A motor's connector box has a round service opening, 32 mm across, in its flat back. Fitters push the power contacts in through it once, then it stays shut unless a lead is replaced. Please design what closes it.

Taking the opening's centre as datum, the box has M3 threads, 6 mm deep, at x ±16 and y ±14. The flat face around them is at least 45 mm wide and reaches 19.5 mm below the centre and at least 22 mm above it. A flat rubber gasket, 1 mm thick and squeezed to 0.8 mm, goes between. Coolant jets strike this side (IP65), and the box runs at up to 110 °C. The closure must be earthed through its screws. There is no other load. We build 1,500 boxes a year.

Nothing here needs a formed shape, so the lid is a flat plate, cut by laser from 2.28 mm 5052-H32 sheet. That needs no tool, and aluminium lets the screws carry the earth; serrated washers under their heads bite through the paint.

The plate is 42 by 38 mm with 4 mm corners, inside the flat face on every side. It leaves at least 3 mm of gasket land round the 32 mm opening, at top and bottom, and 5 mm at the sides.

Four 3.4 mm holes match the box's threads. Each keeps 3.3 mm of metal to the lid's edges and about 3.6 mm to the opening, so the gasket seals between screw and opening too.

The outline is symmetrical, so the lid cannot be fitted the wrong way round.

CAD program (OpenSCAD, mm):

```openscad
// Box lid.

$fn = 96;

CLEARANCE = 3.4;  // M3
LID_W = 42;
LID_H = 38;
LID_T = 2.28;
LID_R = 4;
LID_SCREWS = [for (x = [-16, 16], y = [-14, 14]) [x, y]];
eps = 0.01;

module oblong(width, height, radius) {
    offset(r = radius)
        square([width - 2 * radius, height - 2 * radius], center = true);
}

difference() {
    linear_extrude(height = LID_T)
        oblong(LID_W, LID_H, LID_R);

    for (p = LID_SCREWS)
        translate([p[0], p[1], -eps])
            cylinder(d = CLEARANCE, h = LID_T + 2 * eps);
}
```
